This is the end wall of a 1,000 l diesel tank, on the side where the filler comes in. Take x from the tank's middle and z from its underside.

The wall closes a box whose inner faces are at x = ±326, z = 4 and z = 846. Floor and right side are one bent sheet with an inside radius of 6 mm at (326, 4). Lid and left side are another, with the same radius at (-326, 846). The other two corners are square. All these sheets are 4 mm steel.

A filler neck 60 mm in outside diameter passes through at x = 200, z = 790 and must be sealed for good. The tank is 2,052 mm long inside. The next baffle is 704 mm away, and the baffles have wide openings at the floor, the middle and the lid; the vehicle can brake at 3 m/s². The tank hangs outdoors under the frame. 30 a year.

A full tank presses with about 7 kPa at the floor, and braking adds up to 830 × 3 × 2.05 = 5.1 kPa: the baffles slow the fuel's surge, but their openings pass its pressure on over the tank's whole length. Taken as an even 3.5 + 5.1 = 8.6 kPa on a plate of 652 × 842 mm held at its edges, that gives some 94 MPa in 4 mm steel, which yields at 355 MPa. So a flat plate will do, without swages or ribs, and it matches the thickness of the sheets it is welded to.

It is laser-cut from S355 to the box's inner outline and sits inside the bent sheets. Two opposite corners are rounded to 6 mm, because only those meet a bend; the other two stay square, so no gap is left to fill with weld.

The neck's hole is 60.2 mm, enough to slide the tube in and tight enough to weld round. Its upper edge stays 26 mm below the lid, so there is room for that weld. Paint follows when the tank is complete.

The model, in CadQuery:

```python
"""Neck end, drawn lying flat: X is the tank's x, Y its z, and the plate's middle plane is Z = 0. TANK_LOW and FILLER_Z are heights above the ground."""

import cadquery as cq

TANK_W = 660
TANK_LOW = 390
TANK_H = 850
TANK_T = 4
FILLER_Z = 1270
FILLER_D = 60
FILLER_FALL = 90
NECK_X = 200

TANK_R = 6
NECK_Z = FILLER_Z - FILLER_FALL


def make_tank_end():
    return (
        cq.Workplane("XY")
        .moveTo(0, TANK_H / 2)
        .rect(TANK_W - 2 * TANK_T, TANK_H - 2 * TANK_T)
        .extrude(TANK_T / 2, both=True)
        .edges("|Z and ((>X and <Y) or (<X and >Y))")
        .fillet(TANK_R)
    )


result = (
    make_tank_end()
    .moveTo(NECK_X, NECK_Z - TANK_LOW)
    .circle(FILLER_D / 2 + 0.1)
    .cutThruAll()
)
```
